A cooling fan is pulled against thin metal fins at its four corners, with about 3.5 N each, and this part keeps its vibration out of them; the fan may be put on either way round, and 800,000 pads are needed a year. Taking the axis of the corner's screw hole as datum, the frame there is 24 mm thick, its two outer walls lie 6 mm out and meet in a 4 mm radius, and a round boss, 7 mm across, stands 1.3 mm high on both faces. Inwards the seat ends 7.5 mm from the axis at a step, beyond which the frame is 0.5 mm higher on each face, and outwards there are 7.8 mm of room, up to the wire of the clip that pulls the fan.

Soft contact on both faces, and a part that stays on while the fan is handled, suggest one silicone cap that wraps the corner. It is compression-moulded, and soft enough to strip off the side core that forms its inside.

The cap is 14.8 mm square and 27 mm high, with 1.5 mm walls. On each face it therefore stands 1 mm above the frame beyond the step, so the silicone reaches the fins first. A 0.2 mm gap is left to the seat's step.

A 7 mm hole in each face buttons over the boss. To go on, the faces spread by 1.3 mm each. The boss then ends 0.2 mm below the pad's surface and can't touch the fins. The two halves mirror each other, and so do the two outer walls, so one pad fits all four corners and either face. Edges are rounded, and each face carries five small raised squares.

The model, in CadQuery:

```python
"""Corner pad."""

import cadquery as cq

FAN = 120
FAN_T = 25
HOLE_AT = 52.5
BOSS_D = 7
CORNER_AT, CORNER_R = 45, 4
PAD_T, PAD_PROUD, PAD_GAP, PAD_R = 1.5, 1, 0.2, 1.2
STUD, STUD_H, STUD_STEP, STUD_AT = 0.9, 0.2, 1.4, 5.3  # five small raised squares on each face
STUDS = [(STUD_AT - i * STUD_STEP, STUD_AT - j * STUD_STEP) for i, j in [(2, 0), (1, 0), (0, 0), (0, 1), (0, 2)]]

near, far, depth = CORNER_AT + PAD_GAP - HOLE_AT, FAN / 2 - HOLE_AT, FAN_T / 2 + PAD_PROUD
inner = far - PAD_T - 2 * FAN_T

fan_corner = (
    cq.Workplane("XY", origin=(inner, inner, 0))
    .box(2 * FAN_T, 2 * FAN_T, depth - PAD_T, centered=False)
    .edges("|Z")
    .fillet(CORNER_R)
)
studs = cq.Workplane("XY", origin=(0, 0, depth)).pushPoints(STUDS).box(STUD, STUD, 2 * STUD_H)

pad = (
    cq.Workplane("XY", origin=(near, near, 0))
    .box(far - near, far - near, depth, centered=False)
    .edges("|Z")
    .fillet(PAD_R)
    .faces(">Z")
    .edges()
    .fillet(0.8)
    .cut(fan_corner)
)
pad = pad.faces(">Z").workplane(origin=(0, 0, 0)).hole(BOSS_D)
pad = (
    pad.faces(">Z")
    .edges("%CIRCLE")
    .edges(cq.selectors.RadiusNthSelector(-1))
    .chamfer(0.3)
    .union(studs)
)

result = pad.mirror("XY", union=True)
```
